Behind the rear wall of a delivery robot lie its battery, fuses and a service port. The opening needs a cover that only a person with a tool can take off, and that looks like part of the wall.

The wall is a cylinder of 1 mm steel with an outside radius of 265 mm. The opening's centre is the datum. It measures 249.6 mm along the outer skin and 99.6 mm in height, with corners of 6.8 mm radius. A frame lies against the inside of the wall. It stands 16.8 mm into the opening at both ends, and 3.8 mm along the top and bottom. It holds four M4 nuts, at ±115 mm along the skin and ±40 mm in height.

In the middle of the top edge the wall has a finger notch, 24 mm wide and 9 mm high, with free space behind. The cover carries no load beyond a finger's pull. 300 a year.

The frame puts the cover's back at the wall's inside radius, so a 1 mm sheet rolled like the wall ends flush with it. I use the same DC01 steel, which bends and takes paint alike.

The cover is 248 × 98 mm with 6 mm corners. That leaves an even gap of 0.8 mm for paint and for scatter in rolling. It still laps the frame by 3 mm at top and bottom and by 16 mm at the ends, where the screws sit.

Four plain 4.5 mm holes, 9 mm from the edges, take the M4 screws. I add no hinge or handle: with the screws out, a finger in the wall's notch pulls the top edge outward, and the space inside the frame, 216 mm along the skin and 92 mm high, is free for the battery.

The blank is laser cut with its holes and then rolled. Its outline is broken 0.2 mm, since that is the edge the finger pulls on.

CAD program (CadQuery, mm):

```python
"""Hatch: the cover, in its place on the robot's cylindrical wall, here called the drum.
The origin is on the drum's axis at floor level, z up; the cover faces -y. The brief's datum, the opening's centre, is at (0, -265, 152) on the outer skin."""

import math
import cadquery as cq

SKIN = 1
CLEAR = {3: 3.4, 4: 4.5, 5: 5.5, 6: 6.6, 8: 9, 10: 10.5}  # clearance holes
SKIN_EDGE = 0.2
WIDTH = 530
DRUM_R = WIDTH / 2
DRUM_IN = DRUM_R - SKIN
HATCH_Z = 152
HATCH_W = 248
HATCH_H = 98
HATCH_R = 6
HATCH_EDGE = 9


def arc(length):
    """The angle that a length covers on the drum."""
    return math.degrees(length / DRUM_R)


half_angle = arc(HATCH_W / 2)

# A piece of a ring about the drum's axis, with rounded corners
hatch = (
    cq.Workplane("XZ")
    .center((DRUM_IN + DRUM_R) / 2, HATCH_Z)
    .rect(SKIN, HATCH_H)
    .revolve(2 * half_angle, (-(DRUM_IN + DRUM_R) / 2, 0, 0), (-(DRUM_IN + DRUM_R) / 2, 1, 0))
    .rotate((0, 0, 0), (0, 0, 1), -90 - half_angle)
    .edges("%LINE")
    .edges("not |Z")
    .fillet(HATCH_R)
)

# The outline on both faces; the short edges across the sheet are left out
hatch = hatch.edges().filter(lambda e: e.Length() > 2 * SKIN).chamfer(SKIN_EDGE)

# Screw holes, square to the drum's skin
for side in (-1, 1):
    holes = (
        cq.Workplane("XZ", origin=(0, -DRUM_R, HATCH_Z))
        .rarray(1, HATCH_H - 2 * HATCH_EDGE, 1, 2)
        .circle(CLEAR[4] / 2)
        .extrude(10, both=True)
        .rotate((0, 0, 0), (0, 0, 1), side * arc(HATCH_W / 2 - HATCH_EDGE))
    )
    hatch = hatch.cut(holes)

result = hatch
```
